Sixty a year of a transverse frame at the front of a drone's centre wing, please. It keeps the fuselage's section and takes the rear end of the battery's support.

Heights z are from the airframe's datum, x from the centreline.
- Shell: 1 mm thick; inside it is about 254 mm wide, from z 18 to 240, widest at z 110. Allow 0.1 mm for the bond. From z 170 up, the joint between shell and centre wing runs over the frame's mid-plane; just below that it curves off aft, and further down the shell runs on unbroken. A flange of the centre wing is bonded to the frame's rear face at the top, across x ±66 and 7 mm in from the shell.
- Belly seam strip: 20 mm wide, 0.8 mm thick, inside the shell.
- Battery deck: 168 mm wide, 3 mm thick, underside at z 61. It runs on through the frame.
- Two girders under the deck: 3 mm thick, at x ±30. Their ends, z 52 to 61, rest in the frame.
- Above the deck, heavy leads pass from the packs to the electronics behind. The main battery plug and two fuses stand on the deck in the frame's plane, within 81 mm of the centreline and up to z 112.

At 3 g the girders bring 60 N in all, and the landing gear pushes up under the shell at x ±80 with about 80 N on each side. Dry inside, but damp air.

The girders and the landing gear both load the frame low in the section; higher up, the leads want a hole. So the frame is a ring with a 15 mm rim, solid below z 61. The deck rests on that straight edge, and the leads share the opening above it with the plug and the fuses.

Each girder's end drops into a notch 3.2 mm wide and 9 mm deep. That leaves over 30 mm of wood below it to carry 30 N out to the shell. A 42 x 18 mm window lies between the two notches. A shallow recess at the bottom clears the seam strip, so the rest of the edge still touches the shell.

Birch plywood 4 mm thick is stiff for its weight and takes epoxy well. It also gives the shell's joint a land on both sides of the mid-plane. The part is flat, so a laser cuts it with all its notches in one go. The char is sanded off the edges before they are bonded, since epoxy holds poorly on it. Varnish keeps damp out, except on the bonding faces.

CAD program (FreeCAD, mm):

```python
"""Front frame."""

import math
import FreeCAD as App
import Part
from FreeCAD import Vector

GLUE = 0.1
DRAFT = math.tan(math.radians(3))  # of formed halves, at their parting
PLY = 3
FRAME_PLY = 4
STRIP_W, STRIP_T = 20, 0.8  # strips behind the seams of formed halves
HULL = [(-597, 5, 92, 100, 96, 2, 2), (-594, 19, 84, 109, 96, 2, 2), (-585, 35, 76, 121, 97, 2, 2.1), (-565, 55, 66, 140, 98, 2, 2.3),
        (-530, 78, 56, 167, 100, 2.1, 2.5), (-480, 99, 45, 194, 102, 2.3, 2.8), (-420, 114, 36, 216, 105, 2.4, 3), (-350, 123, 28, 231, 108, 2.6, 3.2),
        (-270, 127, 21, 239, 110, 2.8, 3.4), (-190, 128, 17, 241, 110, 3, 3.5), (-60, 128, 15, 238, 110, 3, 3.5), (80, 124, 15, 231, 112, 3, 3.5),
        (200, 113, 17, 223, 114, 3, 3.3), (350, 92, 29, 212, 116, 2.8, 3), (500, 72, 44, 199, 116, 2.7, 2.8), (700, 54, 58, 180, 114, 2.6, 2.6),
        (900, 40, 68, 160, 112, 2.5, 2.5), (1010, 30, 76, 146, 111, 2.3, 2.3), (1050, 21, 85, 137, 111, 2.1, 2.1), (1068, 11, 97, 125, 111, 2, 2),
        (1073, 3, 107, 115, 111, 2, 2)]
HULL_WALL = 1.0
FRONT_Y = -198
FRAME_RIM = 15
DECK_Z = 61
DECK_HALF = 84
GIRDER_X = 30
GIRDER_END = 9
PACK = (76, 190, 65)


def arcs(points):
    threes = zip(points[::2], points[1::2], points[2::2])
    return [Part.Arc(a, b, c).toShape() if (b - a).cross((c - a).normalize()).Length > 0.002 else Part.LineSegment(a, c).toShape() for a, b, c in threes]


def eased(rows, count, sizes):
    """More rows, on curves that pass through the given ones and never overshoot them."""
    steps = [max(abs(v - u) for u, v in zip(a[:sizes], b[:sizes])) ** 0.6 for a, b in zip(rows, rows[1:])]
    rates = [[(v - u) / h for u, v in zip(a, b)] for a, b, h in zip(rows, rows[1:], steps)]
    slopes = [rates[0], *([2 * p * q / (p + q) if p * q > 0 else 0 for p, q in zip(a, b)] for a, b in zip(rates, rates[1:])), rates[-1]]
    out = []
    for i in range(count):
        s, k = i * sum(steps) / (count - 1), 0
        while k < len(steps) - 1 and s > steps[k]:
            s, k = s - steps[k], k + 1
        t, h = s / steps[k], steps[k]
        out.append(tuple((1 + 2 * t) * (1 - t) ** 2 * a + t * (1 - t) ** 2 * h * p + t * t * (3 - 2 * t) * b + t * t * (t - 1) * h * q
                         for a, b, p, q in zip(rows[k], rows[k + 1], slopes[k], slopes[k + 1])))
    return out


def quarter(fullness, count=7):
    """Evenly spaced points on a quarter of a superellipse, from its crown to its side."""
    fine = [(math.sin(k * math.pi / 400) ** (2 / fullness), math.cos(k * math.pi / 400) ** (2 / fullness)) for k in range(200)] + [(1, 0)]
    run = [0]
    for a, b in zip(fine, fine[1:]):
        run.append(run[-1] + math.dist(a, b))
    out = [fine[0]]
    for j in range(1, count):
        s = run[-1] * j / count
        i = max(k for k, length in enumerate(run) if length <= s)
        out.append(tuple(u + (v - u) * (s - run[i]) / (run[i + 1] - run[i]) for u, v in zip(fine[i], fine[i + 1])))
    return out + [fine[-1]]


def half_section(back, belly, half, widest, above, below, draft):
    """Points from the back round the left side to the belly."""
    up = (back - belly).normalize()
    return [widest + Vector(half * u, 0, 0) + (end - widest - up * (way * draft * half * u)) * v
            for end, way, points in ((back, 1, quarter(above)), (belly, -1, quarter(below)[-2::-1])) for u, v in points]


def sections(rows, count, draft=0):
    return [half_section(Vector(0, y, z1), Vector(0, y, z0), half, Vector(0, y, mid), above, below, draft) for y, half, z0, z1, mid, above, below in eased(rows, count, 4)]


def inward(grid, wall):
    """The sections of the surface that lies one wall further in."""
    out = []
    for i, row in enumerate(grid):
        before, after = grid[max(i - 1, 0)], grid[min(i + 1, len(grid) - 1)]
        square = Vector(1, 0, 0).cross(row[0] - row[-1]).normalize()
        rounds = [Vector(1, 0, 0), *(b - a for a, b in zip(row, row[2:])), Vector(-1, 0, 0)]
        normals = [t.cross(b - a).normalize() for t, a, b in zip(rounds, before, after)]
        flat = [n - square * n.dot(square) for n in normals]
        out.append([p - n * (wall / n.dot(n)) for p, n in zip(row, flat)])
    return out


def spline(points, first, last):
    """A cubic spline through points at the parameters 0, 1, 2..., with the given derivatives at its ends."""
    n = len(points) - 1
    factors, slopes = [0], [first]
    for i in range(1, n):
        factors.append(1 / (4 - factors[-1]))
        slopes.append(((points[i + 1] - points[i - 1]) * 3 - slopes[-1]) * factors[-1])
    slopes.append(last)
    for i in range(n - 1, 0, -1):
        slopes[i] = slopes[i] - slopes[i + 1] * factors[i]
    poles = [points[0], points[0] + first / 3]
    for i in range(1, n):
        bend = (points[i + 1] - points[i]) * 3 - slopes[i] * 2 - slopes[i + 1]
        poles.append(points[i] - bend / 3)
    poles += [points[n] - last / 3, points[n]]
    curve = Part.BSplineCurve()
    curve.buildFromPolesMultsKnots(poles, [4] + [1] * (n - 1) + [4], [float(i) for i in range(n + 1)], False, 3)
    return curve.toShape()


def lofted(grid, draft=0):
    """The left half of a body through half sections."""
    wires = []
    for row in grid:
        up = (row[0] - row[-1]).normalize()
        first = (Vector(1, 0, 0) - up * draft) * (row[1] - row[0]).Length
        last = (Vector(-1, 0, 0) - up * draft) * (row[-1] - row[-2]).Length
        wires.append(Part.Wire([spline(row, first, last), Part.LineSegment(row[-1], row[0]).toShape()]))
    return Part.makeLoft(wires, True, False, False, 8)


def hull(wall):
    return lofted(inward(sections(HULL, 40, DRAFT), wall)[1:-1], DRAFT)


def inner_outline(half_body, y, thickness, count):
    """The left half of the outline that a flat frame at y may have in a shell, as points from the back to the belly."""
    skin = max(half_body.Faces, key=lambda f: f.Area)
    sides = []
    for at in (y - thickness / 2, y + thickness / 2):
        corners = [(-450, -450), (450, -450), (450, 450), (-450, 450), (-450, -450)]
        plane = Part.Face(Part.makePolygon([Vector(x, at, z) for x, z in corners]))
        points = skin.section(plane).Edges[0].discretize(count + 1)
        sides.append([Vector(p.x, 0, p.z) for p in (points if points[0].z > points[-1].z else points[::-1])])
    middle = (sides[0][0] + sides[0][-1]) / 2
    return [min(pair, key=lambda p: (p - middle).Length) for pair in zip(*sides)]


def outline_face(points, rim=0):
    middle = (points[0] + points[-1]) / 2
    half_x, half_z = max(p.x for p in points), (points[0].z - points[-1].z) / 2
    left = [Vector(middle.x + (p.x - middle.x) * (1 - rim / half_x), 0, middle.z + (p.z - middle.z) * (1 - rim / half_z)) for p in points]
    left[0].x = left[-1].x = 0
    return Part.Face(Part.Wire(arcs(left[::-1]) + arcs([Vector(-p.x, 0, p.z) for p in left])))


def plate(face):
    """A face in the XZ plane, thickened evenly to both sides."""
    return face.translated(Vector(0, -FRAME_PLY / 2, 0)).extrude(Vector(0, FRAME_PLY, 0))


def block(x, z, width, depth):
    """A box as thick as the frame, centred on x and standing on z."""
    return Part.makeBox(width, FRAME_PLY, depth, Vector(x - width / 2, -FRAME_PLY / 2, z))


def slot(z, width, depth):
    r = depth / 2
    a = width / 2 - r
    return Part.Face(Part.Wire([
        Part.LineSegment(Vector(-a, 0, z - r), Vector(a, 0, z - r)).toShape(),
        Part.Arc(Vector(a, 0, z - r), Vector(a + r, 0, z), Vector(a, 0, z + r)).toShape(),
        Part.LineSegment(Vector(a, 0, z + r), Vector(-a, 0, z + r)).toShape(),
        Part.Arc(Vector(-a, 0, z + r), Vector(-a - r, 0, z), Vector(-a, 0, z - r)).toShape(),
    ]))


BATTERY_NOTCHES = [(0, DECK_Z, 2 * (DECK_HALF + GLUE), PLY + 1), (0, DECK_Z, 2 * PACK[0] + 3, PACK[2] + PLY),
                   *((way * GIRDER_X, DECK_Z - GIRDER_END, PLY + 2 * GLUE, GIRDER_END + 1) for way in (1, -1))]
y = FRONT_Y
bars = [(0, DECK_Z)]
wells = [(42, 42, 18)]
notches = BATTERY_NOTCHES

points = inner_outline(hull(HULL_WALL + GLUE), y, FRAME_PLY, 32)
ring = plate(outline_face(points))
opening = plate(outline_face(points[::2], FRAME_RIM))
for z0, z1 in bars:
    opening = opening.cut(block(0, z0, 400, z1 - z0))
ring = ring.cut(opening)

# for the seam's strip
seam, beside = points[-1], points[-2]
half, floor = STRIP_W / 2 + 0.3, seam.z + STRIP_T + GLUE
rise = (beside.z - seam.z) * half / beside.x
corners = [(0, floor), (-half, floor + rise), (-half, floor - 5), (half, floor - 5), (half, floor + rise), (0, floor)]
ring = ring.cut(plate(Part.Face(Part.makePolygon([Vector(x, 0, z) for x, z in corners]))))

for x, z, width, depth in notches:
    ring = ring.cut(block(x, z, width, depth))
for z, width, depth in wells:
    ring = ring.cut(plate(slot(z, width, depth)))

result = ring.removeSplitter()
Part.show(result)
```
